- Needed: 3,000 a year, as the roof over the camera of a racing quadcopter that crashes often, in wet and dry.
- Datum: midway between the two rear posts, x forward, in mm.
- Sits on four posts, 5 mm across, tapped M3, at (0, ±15.7) and (26.3, ±12.3). The rear two are bored clear for their top 6 mm, and their thread starts below that.
- Two 4 inch propellers turn under its side edges. They reach 4.8 mm in beneath them, and may come as near as 2 mm below the posts' tops.
- Two upright walls, inner faces at y = ±13.25, end in tabs 9.6 x 1.5 mm at (14.9, ±14), which stand 1.5 mm above the posts. It must grip them without glue, and, once unscrewed, come off by hand for camera changes.
- At its steepest the camera looks up at 45° from x = 16.2, 8 mm below the posts' tops. Its carrier comes within 0.2 mm of that level.
- A crash puts 50 N on the middle or an edge.

Gripping the tabs by hand force calls for a material that gives a little, and the crashes for a tough one. I rout the cap from 1.5 mm PA6-GF30, so the tabs end flush and nothing hangs down toward the camera. Each slot is 9.54 x 1.55 mm, 0.06 shorter than its tab. Routing can stray by as much, so slots and tabs are finished with one cutter, its offset set by a trial fit on each sheet. Corner reliefs of 1.2 mm clear the tab's square ends, and a 0.3 mm chamfer underneath leads it in.

The camera's line of sight crosses the cap at x = 16.2 + 8 = 24.2. There the front is open, 16.6 mm wide, between two ears that reach round the front posts. Behind this notch 11.7 mm of sheet remains on the centre line. With 50 N in the middle between the walls it sees 50 × 26.5 / 4 / (11.7 × 1.5² / 6) = 75 MPa, against 110 for moist material. For a knock on the edge I estimate up to 80, still to be tested. Two small ovals and a spare slot near each side edge complete it. The spare slots lie over the propellers and must stay empty: a tie or bracket hung there could be struck.

CAD program (build123d, mm):

```python
"""Cap. Built as it is cut, with its underside up."""

from build123d import *

SHEET_T = 1.5  # cap, walls and camera plate
GRIP = 0.06  # a wall's tab is so much longer than its slot: it is pushed in by hand and stays tight
PLAY = 0.05  # of that tab across its thickness
RELIEF_D = 1.2  # at the corners of tab slots and the roots of tabs
LEAD_IN = 0.3  # chamfer at the mouths of the slots for the walls' tabs
M3_CLEAR = 3.2
FRONT_POST = (62.3, 12.3)
MIDDLE_POST = (36, 15.7)  # a 26 mm camera passes between the two, and a 4 inch propeller 0.8 outside each
MOUNT_Y, MOUNT_SLOT_L = 17.6, 9.5
TOP_Y = 21.4  # widest line of the cap
CAP_X = MIDDLE_POST[0]
CAP_CORNERS = [
    (-2, 10.5, 8), (-3.5, 14, 5), (-3.5, 18.3, 4), (2.5, TOP_Y, 6), (20.7, TOP_Y, 3),
    (24.5, 16.4, 3), (30.3, 16.4, 4), (30.3, 8.3, 4),  # ear round the front post
    (17.5, 8.3, 14), (9.7, 4.2, 6),  # notch over the lens
]
CAP_MOUNT_SLOT = (7.8, MOUNT_Y)
CAP_OVAL, CAP_OVAL_L, CAP_OVAL_W = (2, 10), 4.5, 3
WALL_X, WALL_Y = 39.3, 14  # rear edge and middle plane in the frame
WALL_TAB_X, WALL_TAB_L = 11.6, 9.6
CAP_SLOT_SIZE = (WALL_TAB_L - GRIP, SHEET_T + PLAY)  # length and width, for the upper tab


def pair(*points):
    """Each point and its mirror image on the right side."""
    return [(x, side * y) for x, y in points for side in (1, -1)]


WALL_SLOTS = pair((WALL_X + WALL_TAB_X, WALL_Y))
CAP_WALL_SLOTS = [(x - CAP_X, y) for x, y in WALL_SLOTS]
CAP_HOLES = [(x - CAP_X, y) for x, y in pair(MIDDLE_POST, FRONT_POST)]


def symmetric(corners):
    """A shape symmetric about X, from the corners of its left half."""
    corners = corners + [(x, -y, r) for x, y, r in reversed(corners) if y]
    with BuildSketch() as shape:
        Polygon(*[(x, y) for x, y, r in reversed(corners)], align=None)
        for x, y, r in corners:
            if r:
                fillet(shape.vertices().sort_by_distance((x, y, 0))[0], r)
    return shape.sketch


def tab_slot(length, width=SHEET_T):
    """A slot along X for a tab of thin sheet, relieved at its four corners."""
    with BuildSketch() as slot:
        Rectangle(length, width)
        with GridLocations(length - RELIEF_D, width, 2, 2):
            Circle(RELIEF_D / 2)
    return slot.sketch


with BuildPart() as cap:
    extrude(symmetric(CAP_CORNERS), amount=SHEET_T, dir=(0, 0, 1))
    with BuildSketch():
        with Locations(*CAP_WALL_SLOTS):
            add(tab_slot(*CAP_SLOT_SIZE))
        with Locations(*pair(CAP_MOUNT_SLOT)):
            add(tab_slot(MOUNT_SLOT_L))
        with Locations(*pair(CAP_OVAL)):
            SlotOverall(CAP_OVAL_L, CAP_OVAL_W, rotation=90)
    extrude(amount=SHEET_T, mode=Mode.SUBTRACT)
    # Lead-in for the walls' tabs
    with BuildSketch(Plane.XY.offset(SHEET_T)):
        with Locations(*CAP_WALL_SLOTS):
            RectangleRounded(*[size + 2 * LEAD_IN for size in CAP_SLOT_SIZE], 2 * LEAD_IN)
    extrude(amount=-LEAD_IN, taper=45, mode=Mode.SUBTRACT)
    with Locations(*CAP_HOLES):
        Hole(M3_CLEAR / 2)

result = cap.part
```
